- Anchors a towing and lashing hook in the end wall of a 2.1 t (loaded) driverless vehicle.
- The hook is a 20 mm steel rod. Its straight shank reaches from 3 mm in front of the wall to 70 mm behind the wall's outer face; the last 34 mm carry an M20 thread. A 10 mm thick nut locks it from behind.
- Load: 5 kN outward, if someone tows against closed brakes. It acts 35 mm below the shank, so it also bends it by 175 N·m.
- The wall is 3.42 mm sheet. A 6.35 mm upright girder plate meets it from behind, centred on the shank, and can be notched.
- The hook must be replaceable.
- 120 a year.

Thin sheet cannot hold 175 N·m, so the load has to reach the girder. I make the boss a 46 mm round, 60 mm long, that lies in a notch in the girder and is welded along it as well as to the wall. It stands 3 mm proud of the wall, which leaves room for that weld. S235 welds easily to both.

The bore has two parts. The front 42 mm is plain, 20.2 mm wide, and the rod's full section bears in it. The M20 thread fills only the last 18 mm. If the thread started at the front, the bending would fall on its 16.9 mm root: 369 MPa instead of 223 in the plain rod. The nut then locks the hook against the back face.

It is a simple turned piece: bored from the front, tapped from behind.

CAD program (CadQuery, mm):

```python
"""Hook boss."""

import cadquery as cq

EDGE = 0.5
HOOK_D = 20
HOOK_BOSS_D, HOOK_BOSS_PROUD, HOOK_BOSS_DEEP = 46, 3, 57
HOOK_SEAT = (20.2, 42)

boss = (
    cq.Workplane("XY", origin=(0, 0, -HOOK_BOSS_DEEP))
    .circle(HOOK_BOSS_D / 2)
    .extrude(HOOK_BOSS_DEEP + HOOK_BOSS_PROUD)
    .faces(">Z")
    .workplane()
    .cboreHole(HOOK_D, *HOOK_SEAT)
    .faces("<Z or >Z")
    .edges()
    .chamfer(EDGE)
)

result = boss
```
